This closes the motor side of a drive wheel that has its gears inside. Quantity: 300 a year. Measure outward from the wheel's middle.

- **Gear ring:** 151.91 mm outside, ends at 18.5; eight M5 screws pass through it on a 140 circle from 22.5 degrees, their heads on our outer face over 9 mm sealing washers; two 5 mm dowels in the ring, on the same circle at 79 and 259, carry torque.
- **Opposite half:** an equal shell that meets ours at the middle and holds a 2 mm O-ring there. The screws must clamp the gear ring, not the shells.
- **Bearing:** 100 × 125 × 13, inner face at 20.5; outside it a 105 × 125 × 10 lip seal.
- **Tyre rim:** 160 mm bore, slides over us; its flange rests at 33.5, notched round those heads, with eight M5 screws on a 144 circle from 0.
- **Fixed hub flange:** at 45.

Bearing load is 6 kN, with 1 kN axial; peak torque 310 N m. Grease must stay in.

It is a shallow cup, turned from C45 tube and then drilled. A skirt of 152 mm bore and 4 mm wall slides over the gear ring and centres on it. The skirt stops 0.1 mm short of the middle, so the screws clamp the ring and the O-ring seals the joint.

The outside is 159.91 mm and guides the rim. The floor runs from 18.5 to 33.5 mm. That 15 mm backs the bearing's full width and leaves depth for threads. Bearing and seal share one 124.97 mm bore against a lip, in a boss that ends at 44, 1 mm clear of the fixed flange.

The rim's M5 threads are blind, with about 4.6 mm of steel behind them, so a tyre change opens no way for the grease. They sit between the eight clearance holes. Two 5 mm dowel holes take the torque, 2.2 kN each at the peak.

The model, in build123d:

```python
"""Wheel cover. Its skirt centres it on the gear ring, and squeezes the O-ring."""

import math
from build123d import *

LEAD = 0.5  # lead-in chamfer
WIDE_SLIP = 0.09  # off a pilot's diameter, over 100 mm
CUP = 0.03  # off the bore that holds a drawn-cup needle bearing, or a ball bearing whose outer ring turns
PITCH = {3: 0.5, 4: 0.7, 5: 0.8, 6: 1, 8: 1.25, 10: 1.5}
CLEAR = {4: 4.5, 5: 5.5, 6: 6.6, 8: 9, 10: 11}
DOWEL_DEPTH = 8
CORE_D = 160
GEAR_ROOM, ANNULUS_D, ANNULUS_PCD, ANNULUS_BOLTS = 18.5, 152, 140, 8
ANNULUS_DOWEL_D = 5
ANNULUS_DOWEL_ANGLE = 101
WHEEL_BEARING, WHEEL_BEARING_AT, LIP_D = (100, 125, 13), 20.5, 119  # 61820
BOSS_END = 44
SKIRT_END = 0.1  # each skirt stops short of the middle, so that the wheel screws clamp the gear ring
COVER_FACE, SEAL_BOSS_D = 33.5, 130
RIM_PCD = 144
RIM_THREAD_L = 7.2


def polar(radius, angle):
    return radius * math.cos(math.radians(angle)), radius * math.sin(math.radians(angle))


def bolt_circle(pcd, count, start=0):
    return [polar(pcd / 2, start + 360 * k / count) for k in range(count)]


ANNULUS_HOLES = bolt_circle(ANNULUS_PCD, ANNULUS_BOLTS, 22.5)
COVER_DOWELS, RIM_HOLES = bolt_circle(ANNULUS_PCD, 2, -ANNULUS_DOWEL_ANGLE), bolt_circle(RIM_PCD, ANNULUS_BOLTS)


def section(*corners):
    """Half section of a round piece. A corner is (diameter, z), with a chamfer as third size, or a fillet if that is negative."""
    with BuildSketch() as half:
        with BuildLine():
            Polyline(*[(c[0] / 2, c[1]) for c in corners], close=True)
        make_face()
        for d, z, edge in (c for c in corners if len(c) == 3):
            corner = half.vertices().sort_by_distance((d / 2, z, 0))[0]
            chamfer(corner, edge) if edge > 0 else fillet(corner, -edge)
    return half.sketch.moved(Plane.XZ.location)


def drilled(d, depth):
    """A blind hole down from z = 0, with the drill's point."""
    return Solid.revolve(section((0, 0), (d, 0), (d, -depth), (0, -depth - 0.18 * d)).face(), 360, Axis.Z)


def tap_drill_depth(size, depth):
    return depth + 3 * PITCH[size]


def tapped(size, depth):
    """A blind tapped hole down from z = 0."""
    core, deep = size - PITCH[size], tap_drill_depth(size, depth)
    return Solid.revolve(section((0, 0), (size, 0), (size, -depth), (core, -depth), (core, -deep), (0, -deep - 0.18 * core)).face(), 360, Axis.Z)


def on(z, points, flip=False):
    """Places on a level face, looking up, or down if flipped."""
    return [Location((x, y, z), (180 * flip, 0, 0)) for x, y in points]


def bearing_bore():
    """Corners of a wheel bearing's seat, from its mouth in to the lip that it stops on."""
    seat = WHEEL_BEARING[1] - CUP
    return (seat, BOSS_END, LEAD), (seat, WHEEL_BEARING_AT), (LIP_D, WHEEL_BEARING_AT), (LIP_D, GEAR_ROOM)


d = CORE_D - WIDE_SLIP
with BuildPart() as cover:
    revolve(section((ANNULUS_D, GEAR_ROOM), (ANNULUS_D, SKIRT_END, LEAD), (d, SKIRT_END, LEAD), (d, COVER_FACE, LEAD), (SEAL_BOSS_D, COVER_FACE), (SEAL_BOSS_D, BOSS_END, LEAD),
                    *bearing_bore()), Axis.Z)
    with Locations(*on(COVER_FACE, ANNULUS_HOLES)):
        Hole(CLEAR[5] / 2)
    with Locations(*on(COVER_FACE, RIM_HOLES)):
        add(tapped(5, RIM_THREAD_L), mode=Mode.SUBTRACT)
    with Locations(*on(GEAR_ROOM, COVER_DOWELS, True)):
        add(drilled(ANNULUS_DOWEL_D, DOWEL_DEPTH), mode=Mode.SUBTRACT)

result = cover.part
```
